A surgeon's hand controller has several small servos in a chain, and all their axes meet in the hand. This link joins one servo's output to the next servo, whose axis is at right angles. Datum: the first output's face at z = 0 with its axis at x = y = 0; the hand at z = 90.

- First output: 18 mm across, two M2.5 threads on an 11 mm circle along x.
- Next servo: case 34 mm across, its mounting face at x = 67, axis along x at z = 90, body outward. Two M2.5 threads on a 28 mm circle along y. Its 18 mm output boss reaches inward to x = 60.
- The following link turns there and sweeps a radius of 75 mm round the x axis.
- The hand pulls with up to 60 N in any direction.
- Low mass matters. Hands touch it.
- 80 a year.

The link is an elbow: a base on the first output and an upright wall for the next servo. I mill it in one piece from 6061 plate, so the right angle between the axes comes from the machine and not from a joint. It is then tumbled, since hands touch it.

It is 35 mm wide, just over the servo's case. The base is 9 mm thick; its top lies 81 mm from the hand's axis and clears the 75 mm sweep. The wall is also 9 mm thick low down and thins to 4 mm behind the servo, so the output boss still stands 3 mm proud for the next link.

The weakest section runs through the 19 mm boss hole and both screw holes, where 10.2 mm of width is left. There 60 N × 65 mm gives 143 MPa, about half of the alloy's yield. A 15 mm radius rounds the outer corner.

CAD program (CadQuery, mm):

```python
"""Middle gimbal link."""

import cadquery as cq

CLEAR = {2: 2.4, 2.5: 2.9, 3: 3.4, 4: 4.5, 5: 5.5, 6: 6.6, 8: 9, 10: 11, 12: 13.5}  # ISO 273, medium

SMALL_SERVO = dict(d=34, long=26, pcd=28, boss=18, out=7, out_pcd=11, screw=2.5, count=2)
GIMBAL_RADII = (135, 90, 60, 40)  # from the hand to each gimbal servo's output
GIMBAL_T = 9

k = 1

height, reach, t, half = GIMBAL_RADII[k], GIMBAL_RADII[k + 1] + SMALL_SERVO["out"], GIMBAL_T, 17.5

link = (
    cq.Workplane("XZ")
    .polyline([(-13, 0), (reach + t - 4, 0), (reach + t - 4, height - 32), (reach, height - 22), (reach, height + half),
               (reach - 4, height + half), (reach - 4, t), (-13, t)])
    .close()
    .extrude(half, both=True)
)

# The inner corner and the two bends of the upright's back
bends = cq.selectors.BoxSelector((reach - 5, -1, t - 1), (reach + t, 1, height - 21))
link = link.edges("|Y").edges(bends).fillet(6)
link = link.edges("|Y").edges("<X").fillet(2)
link = link.edges("|Y").edges(">Z").fillet(1)
link = link.edges("|Y").edges(cq.selectors.NearestToPointSelector((reach + t - 4, 0, 0))).fillet(15)

hub_screws = (
    cq.Workplane("XY")
    .polarArray(SMALL_SERVO["out_pcd"] / 2, 0, 360, SMALL_SERVO["count"])
    .circle(CLEAR[2.5] / 2)
    .extrude(t)
)

servo_seat = cq.Workplane("YZ", origin=(reach - 4, 0, height))
boss = servo_seat.circle((SMALL_SERVO["boss"] + 1) / 2).extrude(4)
case_screws = (
    servo_seat
    .polarArray(SMALL_SERVO["pcd"] / 2, 0, 360, SMALL_SERVO["count"])
    .circle(CLEAR[SMALL_SERVO["screw"]] / 2)
    .extrude(4)
)

result = link.cut(hub_screws).cut(boss).cut(case_screws)
```
